A hot-water pump hangs through a 92 mm opening in a panel of 1.21 mm steel, with its motor above and its impeller in the tank. Its round flange is 117 mm across and 3 mm thick, and four M4 screws at (±37, ±37) from the centre hold it down. They go into tapped collars in the panel, which are open to the tank below, so their threads are made up with food-grade sealant. Seal the joint so that steam at up to 100 °C stays below, where it can't reach the motor's terminals. The tank is open to the air, so there is no pressure to hold. The pump weighs 1.9 kg and runs for a few minutes at a time. It is unscrewed for service. We build 1,500 urns a year with one pump each.

Thin sheet and only four screws call for a seal that closes under light pressure. Silicone sponge with closed cells does that at 100 °C, where a harder ring would bow the panel down between screws. It is 2.4 mm thick and is squeezed to about 1.6 mm.

The ring matches flange and opening, 117 mm outside and 92 mm inside, so nothing hangs into the tank. The screw holes are 4.5 mm. They sit near the middle of the 12.5 mm band, with about 4 mm of sponge on either side, enough to cut cleanly on a steel-rule die and to seal past the screws.

CAD program (FreeCAD, mm):

```python
"""Pump gasket."""

import FreeCAD as App
import Part
from FreeCAD import Vector

SPONGE = 2.4
SCREW_HOLE = 4.5
PUMP_HOLES = [(x, y) for x in (-37, 37) for y in (-37, 37)]

ring = Part.makeCylinder(117 / 2, SPONGE).cut(Part.makeCylinder(92 / 2, SPONGE))
holes = [Part.makeCylinder(SCREW_HOLE / 2, SPONGE, Vector(x, y, 0)) for x, y in PUMP_HOLES]

result = ring.cut(holes)
Part.show(result)
```
